Six of these sit round the spool of a casting reel and slow it by centrifugal force. The angler sets each one on or off with a fingertip. Radii are from the spool's axis, heights from the floor of the recess in the spool's end.

- Each block rides on a radial nylon arm, 1.2 mm wide, that stands out from a hub of radius 3.3. The arm has a bead 1.54 mm wide at radius 4.1 and a head 1.9 mm wide from radius 5.65 to 6.6.
- A disc of radius 6.6 covers the arms from height 1.75.
- A fixed brass drum surrounds them, 18.4 mm in bore from height 1.3 to its floor at height 3.4. Below 1.3 it flares to its mouth, 19.3 mm wide at height 0.7.
- Off: the block stays clear of the drum at any speed. On: it slides out freely and rubs.
- It must not leave its arm when the spool is taken out.
- Runs dry or lightly oiled; wears slowly.
- 120,000 a year.

The block has to slide, snap and rub, and acetal does all three against nylon and brass. At 120,000 a year it is moulded, gated at the root of a leg, away from the rubbing face.

It is a clip astride the arm. Two legs, 0.8 mm thick, end in small hooks 1.3 mm apart. Pushed in, they spring over the 1.54 mm bead, 0.12 mm each, and hold the block off. Pulled out, the block flies 1.4 mm to the drum. With no drum there, the hooks meet the arm's head after about 1.6 mm, so the block stays on and has 0.2 mm left for wear.

The shoe's face has the drum's own 9.2 mm radius, centred so that it fits when the block is out. The legs are 1.55 mm high, to pass under the disc. The shoe lies outside the disc and can be 3 mm high, which puts more mass and rubbing area at the rim. It stands from height 0.1 to 3.1, and its upper 1.8 mm rubs; the rest lies at the drum's flared mouth and below it, and adds only mass.

The part in CadQuery (millimetres):

```python
"""Brake block, drawn pushed in. The spool's axis is the z axis; z = 0 lies 0.1 mm above the recess's floor."""

import cadquery as cq

DISH_X = 17.6
BLOCK_X = DISH_X + 0.1
BLOCK_TRAVEL = 1.4
DRUM_BORE = 18.4
DRUM_FLOOR = 21
CARRIER_R = 6.6
ARM_W = 1.2
BLOCK_H = 1.55
BLOCK_LEG = [(CARRIER_R + 0.1, 1.85), (3.4, 1.85), (3.4, 1.05), (3.75, ARM_W / 2 + 0.05), (4.15, 1.05), (CARRIER_R + 0.1, 1.05)]

SHOE_H = DRUM_FLOOR - BLOCK_X - 0.3

# shoe
drum = cq.Workplane("XY").center(-BLOCK_TRAVEL, 0).circle(DRUM_BORE / 2).extrude(SHOE_H)
shoe = (
    cq.Workplane("XY")
    .center(CARRIER_R + 0.05, 0)
    .rect(2, 2 * BLOCK_LEG[0][1], centered=(False, True))
    .extrude(SHOE_H)
    .intersect(drum)
)

leg = cq.Workplane("XY").polyline(BLOCK_LEG).close().extrude(BLOCK_H)
block = shoe.union(leg).union(leg.mirror("XZ"))

result = block
```
